- Joins a winch's sliding crank arm to the hexagon that drives the winch. The user sets the arm's reach, and pulls the crank off, without tools.
- Datum: the hexagon's axis and the round shoulder at its inner end, where the block stops.
- Hexagon: 28.6 mm across flats, 23 mm long. A groove across its corners runs from 5.5 to 12.9 mm.
- Arm: flat bar, 19.05 × 6.35 mm, crossing beside the hexagon from 6.0 to 12.35 mm. Its inner edge must run in the groove, 14.4 mm from the axis; that keeps the crank on. At one setting a notch in this edge, 14 mm long and 2.3 mm deep, lets the hexagon's corner pass, and the crank comes off.
- A 5/16-18 thumbscrew, 19 mm long, presses on the arm's outer edge.
- Room: at the setting where the crank comes off, the grip's near side is 35 mm from the axis, measured along the arm.
- Load: 180 N at 272 mm radius, 49 Nm, either way.
- Rain and road dirt.
- We need 3,000 a year.

The block needs a hexagonal hole and a flat slot that cross each other. Pressed and sintered steel gives the hexagon and outline without cutting, because both run straight in the pressing direction. The slot runs crosswise, so it is drilled through and then broached afterwards, and the screw hole is drilled and tapped.

- **Hexagon:** 28.8 mm across flats, to slide on by hand.
- **Slot:** 19.3 × 6.6 mm, starting 14.4 mm from the axis. It breaks 2.2 mm into the corner of the hexagonal hole, and through this opening the arm's edge reaches the groove.
- **Length along the arm:** 59 mm. With 0.25 mm of play, the slot lets the grip wander about 1 mm each way at full reach.
- **Outline:** a 29.5 mm radius round the hexagon leaves 12.9 mm of metal outside the corners on that side. The square end reaches 43 mm, for 9.3 mm of thread.
- **Thickness:** 21 mm, within the hexagon's length.

Two 11 mm holes pass through beside the hexagon. The outer edge is bevelled by 1 mm.

CAD program (CadQuery, mm):

```python
"""Crank block."""

import math

import cadquery as cq

IN = 25.4
UNC_5_16 = (5 / 16 * IN, IN / 18)
HEX_AF = 9 / 8 * IN
BLOCK_BEVEL = 1
BLOCK_X, BLOCK_T, BLOCK_R, BLOCK_FLAT, BLOCK_HOLE, BLOCK_HOLES_AT = 127, 21, 29.5, 43, 11, (22.5, 9.5)
ARM_X, ARM_W, ARM_T, ARM_EDGE, SLIDE_PLAY = 133, 3 / 4 * IN, IN / 4, 14.4, 0.25
ARM_MID, ARM_MID_X = ARM_EDGE + ARM_W / 2, ARM_X + ARM_T / 2


def block_outline(z=0):
    return (
        cq.Workplane("XY", origin=(0, 0, z))
        .moveTo(0, -BLOCK_R)
        .lineTo(BLOCK_FLAT - 4, -BLOCK_R)
        .tangentArcPoint((4, 4))
        .lineTo(BLOCK_FLAT, BLOCK_R - 4)
        .tangentArcPoint((-4, 4))
        .lineTo(0, BLOCK_R)
        .threePointArc((-BLOCK_R, 0), (0, -BLOCK_R))
        .close()
    )


def block_openings():
    x, y = BLOCK_HOLES_AT
    return (
        cq.Workplane("XY")
        .polygon(6, (HEX_AF + SLIDE_PLAY) / math.cos(math.pi / 6))
        .pushPoints([(x, -y), (x, y)])
        .circle(BLOCK_HOLE / 2)
    )


def block_pressing():
    bevel = (
        block_outline(BLOCK_T - BLOCK_BEVEL)
        .offset2D(-0.25)  # a land for the punch's rim
        .extrude(BLOCK_BEVEL, taper=50)
    )
    return (
        block_outline()
        .extrude(BLOCK_T - BLOCK_BEVEL)
        .union(bevel)
        .cut(block_openings().extrude(BLOCK_T))
    )


arm_slot = cq.Workplane("XY").box(ARM_W + SLIDE_PLAY, 2 * BLOCK_R, ARM_T + SLIDE_PLAY).translate(
    (ARM_MID + SLIDE_PLAY / 2, 0, ARM_MID_X - BLOCK_X)
)
screw_hole = (
    cq.Workplane("YZ", origin=(ARM_EDGE + ARM_W, 0, ARM_MID_X - BLOCK_X))
    .circle(UNC_5_16[0] / 2)
    .extrude(BLOCK_R)
)

result = block_pressing().cut(arm_slot).cut(screw_hole)
```
